Four of these members, 400 a year, join the discs of a wafer dryer's cage rotor at its sides and carry the pins that catch a wafer carrier when the rotor turns over slowly. Each stands parallel to the rotor's axis and 142 mm from it, between two round seats of 25.4 mm diameter, 2 mm deep, in 316L discs; the seat floors are 231.5 mm apart, one of the two has a 3 mm vent through it that is plugged after welding, and at 70, 130 and 190 mm from the front floor a 6 mm pin with a 3.9 mm spigot, 2 mm long, points at the axis. A full carrier of 2.33 kg rests on six pins, about 4 N each, but at 2,500 rpm the member's own mass is flung outward at 9,700 m/s², in a cage that meets deionised water, traces of acid and nitrogen at 80 °C and may trap no liquid.

At 4 N each, the pins hardly load this member; its own mass does. I therefore make it hollow, from 25 × 2 mm seamless tube. At 1.16 g/mm it pulls outward with 11.2 N/mm, and over the 227.5 mm between the discs, with its ends held, that gives 11.2 × 227.5²/12/770 = 63 MPa. A solid 25 mm bar would see about 107 MPa, because its mass grows faster than its bending strength.

The material is 316L, like the discs, because it welds to them and withstands the rinse. The tube is sawn square to 231.5 mm, so that both ends stand on their seat floors, and is welded all round to keep liquid out. The vent in the seat floor lets the hot gas escape while the last weld is closed, so the tube needs no vent of its own.

Three 4 mm holes take the pins' spigots with 0.1 mm of play. The 2 mm wall is as thick as the spigots are long. The holes pass through the inner wall only, since holes in the outer wall would be three more places to seal. With the pins at the same heights everywhere, one tube serves all four places.

The part in OpenSCAD (millimetres):

```openscad
// Lateral tube.

$fn = 96;

CAGE_L = 487;
FRONT_T = 10;
PLATE_T = 12;
CENTRE_T = 10;
SEAT = 2;
PLATE_Z = CAGE_L - PLATE_T;
CENTRE_Z = (FRONT_T + PLATE_Z - CENTRE_T) / 2;
TUBE_D = 25;
TUBE_Z = FRONT_T - SEAT;
TUBE_WALL = 2;  // two equal tubes stand end to end on each side of the rotor, so the middle disc runs unbroken between them
BAY_L = CENTRE_Z + SEAT - TUBE_Z;
PIN_HOLE = 4;
PIN_Z = [for (i = [0:2]) 70 + 60 * i];
eps = 0.01;

module top_tube() {
    difference() {
        cylinder(d = TUBE_D, h = BAY_L);
        translate([0, 0, -eps])
            cylinder(r = TUBE_D / 2 - TUBE_WALL, h = BAY_L + 2 * eps);
    }
}

// On a lateral tube's inner side, with their Z toward the rotor's axis.
module pin_seats() {
    for (z = PIN_Z)
        translate([-TUBE_D / 2, 0, z])
            rotate([0, -90, 0])
                children();
}

difference() {
    top_tube();
    pin_seats()
        translate([0, 0, -TUBE_D / 2])
            cylinder(d = PIN_HOLE, h = TUBE_D / 2 + eps);
}
```
